A delivery robot charges by backing against a dock with two sprung contacts. Your part is what they touch. It carries 3 A at 54.6 V.

It lies on the outer face of a 3 mm plastic panel. Measured from its middle, the panel has 4.5 mm holes 30 mm to the left and right. Between them is a slot 24 mm wide and 10 mm high, through which an M4 ring lug is fixed to your part's back. The other pole is the same distance out, 24 mm higher.

The panel lies 5 mm inside the surrounding shell. The bumper below stands 14 mm out from the panel and must stay the outermost thing. The opening is 140 mm wide. The dock's contacts may arrive 30 mm to either side and 4 mm high or low.

Expect mop water, fingers and several dockings a day. A diode in the robot keeps the contacts dead away from the dock. Two per robot make 2,000 a year.

A plain bar serves here: flat brass, 12 x 8 mm, sawn to 90 mm, with three M4 threads. Brass conducts well and cuts cleanly. Nickel plating keeps the face from tarnishing under water and fingers.

The length gives 45 mm to each side, so at 30 mm off centre another 15 mm remain for the dock's contact. The height gives 6 mm up and down, against 4 needed, and leaves 12 mm of air between the poles.

At 8 mm thickness the face stands 3 mm proud of the shell, where the dock reaches it, and 6 mm behind the bumper's line. It also gives the threads their depth behind a closed face. The two outer threads hold the bar and the middle one takes the lug. All screws come from behind, so no head stands in the contacts' way.

Threads cut right through leave three 4 mm holes in the face, one of them in the middle, just where a well-aimed dock lands: a slim contact drops in, and water stands there. So these are blind holes from the back, drilled 7 mm deep with a flat end and tapped 5.5 mm, which leaves 1 mm of brass in front. Screws M4 x 8 through the panel and M4 x 6 through the 0.8 mm lug then enter by 5 and 5.2 mm, which is seven turns.

The part in build123d (millimetres):

```python
"""Charging contact, about the middle of its back: y is up, and z points out from the panel."""

import math
from build123d import *

CONTACT = (90, 12, 8)
CONTACT_HOLES = (-30, 0, 30)
CONTACT_THREAD, CONTACT_DRILLED = 5.5, 7  # depths from the back; the flat end leaves 1 of brass in front
BASED = (Align.CENTER, Align.CENTER, Align.MIN)


def lean(height, degrees=1.0):
    return height * math.tan(math.radians(degrees))


def rod(start, way, diameter, length, draft=0.0):
    """A round body from start along way; with draft it widens as it goes."""
    plane = Plane(start, z_dir=way)
    if draft:
        return Solid.make_cone(diameter / 2, diameter / 2 + lean(length, draft), length, plane)
    return Solid.make_cylinder(diameter / 2, length, plane)


def holes(points, diameter, plane=Plane.XY, span=(-1000, 1000)):
    """Drills the piece under construction at points of a plane, over span along its normal."""
    add([rod(plane.from_local_coords((u, v, span[0])), plane.z_dir, diameter, span[1] - span[0]) for u, v in points], mode=Mode.SUBTRACT)


with BuildPart() as bar:
    Box(*CONTACT, align=BASED)
    holes([(x, 0) for x in CONTACT_HOLES], 4, span=(0, CONTACT_THREAD))  # M4
    holes([(x, 0) for x in CONTACT_HOLES], 3.3, span=(0, CONTACT_DRILLED))

result = bar.part
```
